- End piece for a drone's landing skid: it meets the ground, grips it and closes the tube.
- The skid is a level carbon tube, 16 mm outside and 14 inside, with a plain end. The last 130 mm are free.
- A hard fitting at the tube's middle is 20.6 mm across. In normal standing it must stay off the ground.
- Each skid has one of these at either end. A hard landing puts 265 N on one skid, so about 133 N on each.
- It must go on and come off by hand, without tools.
- Decks, sand, salt water, sun, frost.
- 80,000 a year.

Grip, cushioning and closing the tube all point to a rubber cap. EPDM stands sun, salt water and frost. It is moulded on a core and stripped off.

The cap covers 22 mm of tube and is 3.5 mm thick over the end, where a sharp carbon edge would otherwise cut through. Outside it is moulded about 22 mm across, and the tube stretches it to about 22.4 mm. That puts the ground 0.9 mm below the hard fitting and leaves some 3 mm of rubber under the tube. In a hard landing the rubber may yield by more than that, and the fitting then shares the load.

The bore tapers from 15.46 mm at the mouth to 15.26 mm at the bottom, so it starts with the lighter stretch and tightens as it goes on. There is no glue. Moulded rubber of this size varies by about 0.2 mm either way, so with a bore only 0.04 to 0.24 mm smaller than the tube some caps would sit loose and could drop off in flight. This bore is 0.54 to 0.74 mm smaller, which leaves 0.34 mm at the mouth of the loosest cap. That stretches the rubber by 3.5 to 5%, which a hand can still do, and a pull test with wet rubber has to confirm the grip.

The model, in build123d:

```python
"""Skid foot, stood on end: the level skid's axis is z here, its end face lies at z = 0 and the foot's mouth points down."""

import math
from build123d import *

SKID_D = 16


def rounded_corners(points, z, inset):
    """For each corner of an outline drawn in by inset: the corner, its radius, and its arc's start, middle and end."""
    spots, runs = [Vector(p[0], p[1], z) for p in points], []
    for k, spot in enumerate(spots):
        a, b = (spot - spots[k - 1]).normalized(), (spots[(k + 1) % len(spots)] - spot).normalized()
        turn = math.atan2(a.cross(b).Z, a.dot(b))
        inward = Vector(-a.Y - b.Y, a.X + b.X).normalized()
        corner = spot + inward * (inset / math.cos(turn / 2))
        r = max(points[k][2] - inset * math.copysign(1, turn), 0.3) if points[k][2:] and points[k][2] else 0
        lead, sag = r * abs(math.tan(turn / 2)), math.copysign(r / math.cos(turn / 2) - r, turn)
        runs.append((corner, r, corner - a * lead, corner + inward * sag, corner + b * lead))
    return runs


def outline(points, z=0, inset=0, plane=Plane.XY):
    """A face from an anticlockwise list of (x, y) or (x, y, corner radius), drawn in by inset."""
    runs, edges = rounded_corners(points, z, inset), []
    for k, (_, r, start, middle, end) in enumerate(runs):
        edges.append(Edge.make_line(runs[k - 1][-1], start))
        if r:
            edges.append(Edge.make_three_point_arc(start, middle, end))
    return plane * Face(Wire(edges))


def half(*points):
    """A half section (radius, z), to be revolved about z."""
    return outline(points, plane=Plane.XZ)


with BuildPart() as foot:  # stretched 3.5 to 5% over the skid's end
    revolve(half((0, 0), (SKID_D / 2 - 0.37, 0), (SKID_D / 2 - 0.27, -22), (9.5, -22), (11, -18, 4), (10.8, 3.5, 3), (0, 3.5)), Axis.Z)

result = foot.part
```
